- Stiffens the thin roof of a satellite's telescope shade under a sheet-metal hood and antenna mast. Two a year, one 424 to each side of the middle.
- Datum: spin axis, x forward; roof underside at height 1,730.
- The beam runs from the rear wall to the front wall. At roof height the front wall's inward lip leaves it the space up to x = 882. The rear wall's lip reaches in to x = -1,028, but ends 390 from the middle, 20 clear of the beam's flank. Separate blocks join its ends to the walls.
- The roof sheet is bonded along its top.
- The hood, with mast, weighs about 18 kg and is centred at x = -235. Its side walls stand on the roof beside the beams and help to stiffen it.
- Launch: 7 g, and no resonance below 35 Hz.
- Each beam also carries two balance weights of 1.6 kg, one on each flank, on screws at x = 685 and 815.

Stiffness per kilogram decides this one, and the load is vertical, so I want a tall hollow section. A 28 × 70 box with 1.5 mm walls has 174,000 mm⁴ and weighs only 1.5 kg at full length. It is 6061-T6 box section, sawn square.

The length is 1,906, from -1,026 to 880, which leaves 2 mm to the front wall's lip. The rear end stops as far from its own wall, 40 from the outside, so that the same joining block suits both. The open ends take the joining blocks.

Half the hood at 7 g is 620 N. At mid-span that gives about 295 N m, or 60 MPa, so strength is ample. On its own the beam would be too soft for 35 Hz. Together with the hood's sides I expect about 40, to be tested.

Two 12.1 mm cross holes take bonded ferrules for the balance weights. They lie at mid-height, where bending stress is lowest.

The part in FreeCAD (millimetres):

```python
"""Roof beam."""

import FreeCAD as App
import Part
from FreeCAD import Vector


def both(*values):
    return [sign * v for v in values for sign in (-1, 1)]


BOND = 0.1
WIDE, NARROW = 920, 1066  # from the spin axis to the outsides of the front and the rear walls
INSERT_D = 12
TRIM_HOLES = both(65)
TRIM_AT = 750
FRAME_LIP = 38
ROOF_BEAM = (28, 70, 1.5)
BEAM_X = (FRAME_LIP + 2 - NARROW, WIDE - FRAME_LIP - 2)


def box_section(size, wall, x0, x1):
    width, height = size
    outer = Part.makeBox(x1 - x0, width, height, Vector(x0, -width / 2, -height / 2))
    inner = Part.makeBox(x1 - x0, width - 2 * wall, height - 2 * wall,
                         Vector(x0, wall - width / 2, wall - height / 2))
    return outer.cut(inner)


def make_roof_beam():
    """x counts from the spin axis; y and z count from the middle of the section, 424 to one side of the axis and 35 below the roof's underside.
    With the hood's sides, the two beams should bring the first mode of hood and mast to about 40 Hz, to be tested."""
    beam = box_section(ROOF_BEAM[:2], ROOF_BEAM[2], *BEAM_X)
    holes = [Part.makeCylinder((INSERT_D + BOND) / 2, 2 * ROOF_BEAM[0],
                               Vector(TRIM_AT + x, -ROOF_BEAM[0], 0), Vector(0, 1, 0))
             for x in TRIM_HOLES]
    return beam.cut(holes)


result = make_roof_beam()
Part.show(result)
```
